When tall tubes are loaded, the tool that lifts a heating block is too short for a gloved hand. This piece goes between tool and block.
- Upper end: takes the tool's 8 mm rod, threaded M8 x 1 over 10 mm.
- Lower end: screws into the block's M8 x 1 hole, threaded 14 mm deep.
- It must raise the tool by at least 35 mm.
- The nearest tubes stand 53 mm above the block, their glass 7.5 mm from the hole's axis.
- It carries 50 N, at up to 130 °C.
- It is stowed in a sloping round seat of 8.2 mm, open at both ends and about 51 mm long. It must stop at the seat's upper end and leave something to grasp. The instrument's side is 9.5 mm from the axis.
- Yearly need: 1,500.

One turned piece of free-cutting steel, blackened, does it: a socket 11 mm in diameter and 18 long on an 8 mm shank of 45. With 10 mm of thread engaged at each end, its 63 mm raise the tool by 53.

The socket's diameter is a compromise. Over an M8 thread, 11 mm leaves a 1.5 mm wall, plenty for 50 N, and it still passes the glass with 2 mm to spare. The tapping hole is 13 mm deep for 10 mm of thread, which gives the tap room, and the socket's end stays closed.

The step from 11 to 8 mm also serves for stowing. The shank slides into the seat and the shoulder stops on its upper end, so the 18 mm socket stands out for the fingers. Chamfers of 0.7 mm at both ends help threads and seat to start.

The model, in CadQuery:

```python
"""Extension. The M8 x 1 socket's mouth lies on z = 0, the stud points down."""

from math import radians, tan
import cadquery as cq

LIFT_THREAD = 8
LIFT_PITCH = 1
ROD_D = LIFT_THREAD
ROD_THREAD = 10
END_CHAMFER = 0.7
SOCKET_D, SOCKET_L, SOCKET_DEPTH, SHANK_L = 11, 18, 13, 45


def point(d):
    """The length of a 140 degree drill's point."""
    return d / 2 / tan(radians(70))


def drilled(d, depth, mouth):
    """A drilled hole with a countersunk mouth, down from z = 0."""
    return (
        cq.Workplane("XZ")
        .polyline([(0, 0), (0, -depth - point(d)), (d / 2, -depth), (d / 2, (d - mouth) / 2), (mouth / 2, 0)])
        .close()
        .revolve(360, (0, 0), (0, 1))
    )


def tapped(d, pitch, thread, depth):
    return drilled(d - pitch, depth, d + 0.6).union(cq.Workplane("XY").circle(d / 2).extrude(-thread))


extension = (
    cq.Workplane("XY")
    .circle(SOCKET_D / 2)
    .extrude(-SOCKET_L)
    .faces("<Z")
    .workplane()
    .circle(ROD_D / 2)
    .extrude(SHANK_L)
    .faces("<Z or >Z")
    .edges()
    .chamfer(END_CHAMFER)
    .cut(tapped(LIFT_THREAD, LIFT_PITCH, ROD_THREAD, SOCKET_DEPTH))
)

result = extension
```
